Please design the soft bumper along each side of a driverless floor vehicle. It takes knocks from people's legs and from station frames, and it carries a bought safety edge, 18 mm high, along its middle.

Datum: the side panel's face, at the bumper's mid-height. A T-shaped rail is already screwed to the panel. Its neck is 44 mm high and reaches 4 mm out; its head is 58 mm high, from 4 to 8 mm out. The safety edge's seat must lie 48 mm out. The edge has one 4 mm lead, which enters the panel 440 mm from mid-length.

The corner pieces stand 1,526 mm apart; the bumper between them is 1,520 mm long, which leaves a 3 mm gap at each end. Height is free within ±50 mm. Indoor use, 240 a year. A damaged bumper should be replaceable without removing the panel.

The section is constant over 1,520 mm, so an extruded EPDM profile cut to length suits it, and only the lead's 6 mm hole is drilled.

The back is shaped round the T rail. Lips 4 mm thick reach 7 mm behind the head at top and bottom, so the bumper snaps on and pulls off with no screws.

Two beads, 29 mm high, take the knocks. Each has a 30 x 20 mm chamber with about 5 mm of rubber to the front, so it folds before it pushes hard. Between them an 18 mm rib ends 48 mm out and seats the safety edge. Narrow grooves part the rib from the beads. A smaller 22 x 10 mm slot leaves 11 mm of rubber behind the seat, firmer than the beads, so that the edge is squeezed first. The whole band is 80 mm high.

The model, in build123d:

```python
"""Side bumper. Two hollow rubber beads, and between them the seat of the safety edge."""

from build123d import *

HALF_LENGTH = 760
BUMPER_Z, BUMPER_H, BUMPER_OUT, BUMPER_EDGE = 110, 80, 48, 9
RIB_H = 18
CARRIER_NECK = 44
CARRIER_HEAD = 58
CARRIER_T = 8
SWITCH_WAY = (-440, BUMPER_Z)
SOFT_HOLE = 6


def holes(plane, points, d, depth):
    """Holes at points of a plane, so deep to both sides of it."""
    with Locations(plane), Locations(*points):
        Hole(d / 2, depth)


def shifted(points, du, dv):
    return [(u + du, v + dv) for u, v in points]


def carrier_section():
    """The T that the bumper grips; the panel lies at 0, outward is -Y."""
    with BuildSketch(Plane.YZ) as section:
        Rectangle(CARRIER_T, CARRIER_NECK, align=(Align.MAX, Align.CENTER))
        with Locations((-CARRIER_T, 0)):
            Rectangle(CARRIER_T / 2, CARRIER_HEAD, align=(Align.MIN, Align.CENTER))
        fillet(section.vertices(), 0.5)
    return section.sketch


bead = (BUMPER_H - RIB_H) / 2 - 2
with BuildPart() as bumper:
    with BuildSketch(Plane.YZ) as section:
        with Locations((0, (BUMPER_H - bead) / 2), (0, (bead - BUMPER_H) / 2)):
            Rectangle(BUMPER_OUT, bead, align=(Align.MAX, Align.CENTER))
        fillet(section.vertices().group_by(Axis.X)[0], BUMPER_EDGE)
        Rectangle(BUMPER_OUT - BUMPER_EDGE - 1, BUMPER_H - 2 * bead + 2, align=(Align.MAX, Align.CENTER))
        Rectangle(BUMPER_OUT, RIB_H, align=(Align.MAX, Align.CENTER))
        middle = -(CARRIER_T + BUMPER_OUT) / 2
        with Locations((middle, 25), (middle, -25)):
            RectangleRounded(30, 20, 5, mode=Mode.SUBTRACT)
        with Locations((middle + 2, 0)):
            SlotOverall(22, 10, mode=Mode.SUBTRACT)
    extrude(amount=HALF_LENGTH, both=True)
    extrude(carrier_section(), HALF_LENGTH, both=True, mode=Mode.SUBTRACT)
    holes(Plane.XZ, shifted([SWITCH_WAY], 0, -BUMPER_Z), SOFT_HOLE, BUMPER_OUT)  # lead of the safety edge

result = bumper.part
```
